- Closes the inner side of a powered ankle and keeps fingers out of its fork. The same part serves left and right; 20 a year.
- Datum: ankle axis; x up the shin, z outward, so the inner side is negative.
- A bearing lid ends at z −24. Its outline is 32 mm in radius round the axis and narrows toward x 72. It has M3 threads at (6, ±22).
- The fork behind the lid is open from z −14 to 14, up to x 28.
- In it the foot's joint swings 25° down and 38° up. In front and behind, everything outward of z −18 must stay free below x 16.
- The shin above is 54 mm wide.
- Exposed to scuffs from the other foot.

The cover is a dish over the lid with two wings, one up the front of the fork and one up the back. The wings begin at x 16, so the foot swings free below them, and they close the gap up to the fork's root at x 28. Wings alone don't keep fingers out: below x 16 they leave the fork open in front and behind, 28 mm wide, and a finger reaches the swinging joint. So the joint's designer is asked for a round drum about the ankle axis, 54 mm across and 26 mm wide. It turns in the fork with 1 mm of air at the root and on each side. Between the drum and each wing's lower edge 9 mm stay open at every angle, less than the 12 mm test finger of IEC 61032. The cover guards the fork only together with this drum. The joint doesn't have the drum yet: until it does, fingers aren't kept out, and the cover must not be made.

This shape has walls in three directions. Printed in PA12 it needs no split or draft, and it is painted afterwards. Walls are 2.5 mm; the inside follows the lid with 1 mm of air round the axis.

A raised disc, 64 mm across and 5 mm thick, takes the scuffs. Both M3 screw heads sink into it, with 3 mm of nylon under them. Everything is symmetric front to back, so one shape fits both legs. Each wing carries a pointed fin on its outer edge.

CAD program (CadQuery, mm):

```python
"""Ankle cover. A disc over the ankle lid, with a guard up the front and the back of the fork."""

import math
import cadquery as cq

CLEAR = {3: 3.4, 4: 4.5, 5: 5.5, 6: 6.6, 8: 9}
LINK_HALF = 27
FORK = 14  # half the gap between a link's wall and its lid
LID = 10
ANKLE_R = 32
ANKLE_COVER_SCREWS = [(6, 22), (6, -22)]
WALL = 2.5


def polar(r, angle, x=0, y=0):
    return x + r * math.cos(math.radians(angle)), y + r * math.sin(math.radians(angle))


def hull(more, z0, z1):
    """A band led round the ankle and the two corners of the link, grown by more, from z0 to z1."""
    x, y = 94, LINK_HALF - 1
    r, tip = ANKLE_R + 1 + more, 4 + more
    lean = math.degrees(math.atan2(y, x) + math.acos((r - tip) / math.hypot(x, y)))
    return (
        cq.Workplane("XY", origin=(0, 0, z0))
        .moveTo(*polar(r, lean))
        .threePointArc((-r, 0), polar(r, -lean))
        .lineTo(*polar(tip, -lean, x, -y))
        .threePointArc(polar(tip, -lean / 2, x, -y), (x + tip, -y))
        .lineTo(x + tip, y)
        .threePointArc(polar(tip, lean / 2, x, y), polar(tip, lean, x, y))
        .close()
        .extrude(z1 - z0)
    )


def block(x0, x1, width, z0, z1):
    """A box centred on y = 0."""
    return (
        cq.Workplane("XY")
        .box(x1 - x0, width, z1 - z0, centered=(False, True, False))
        .translate((x0, 0, z0))
    )


inner, back = -FORK - LID, -FORK - LID - WALL

# a pointed fin on each wing's outer edge
fins = (
    cq.Workplane("XY", origin=(0, 0, 13))
    .polyline([(16, -ANKLE_R), (34, -50), (76, -ANKLE_R), (76, ANKLE_R), (34, 50), (16, ANKLE_R)])
    .close()
    .extrude(7)
    .edges("|Z")
    .edges("<Y or >Y")
    .fillet(4)
)

side = (
    cq.Workplane("XZ")
    .polyline([(-50, -30), (70, -30), (101, -6), (72, 24), (-50, 24)])
    .close()
    .extrude(50, both=True)
    .edges("|Y")
    .edges(">X")
    .fillet(8)
)

disc = (
    cq.Workplane("XZ")
    .polyline([(0, back), (ANKLE_R, back), (ANKLE_R - 4, back - 5), (0, back - 5)])
    .close()
    .revolve(360, (0, 0), (0, 1))
    .edges("<Z")
    .fillet(3)
)

cover = (
    hull(WALL, back, 20)
    .faces("<Z")
    .edges()
    .fillet(2)
    .union(hull(WALL + 2, 16, 20))
    .union(fins)
    .cut(hull(0, inner, 20))
    .cut(block(-50, 16, 100, -FORK - 4, 20))
    .intersect(side)
    .cut(block(80, 110, 2 * LINK_HALF + 1, -FORK, 20))
    .union(disc)
)

result = (
    cover.faces("<Z")
    .workplane(origin=(0, 0, 0))
    .pushPoints(ANKLE_COVER_SCREWS)
    .cboreHole(CLEAR[3], 6.5, 4.5, 8)
)
```
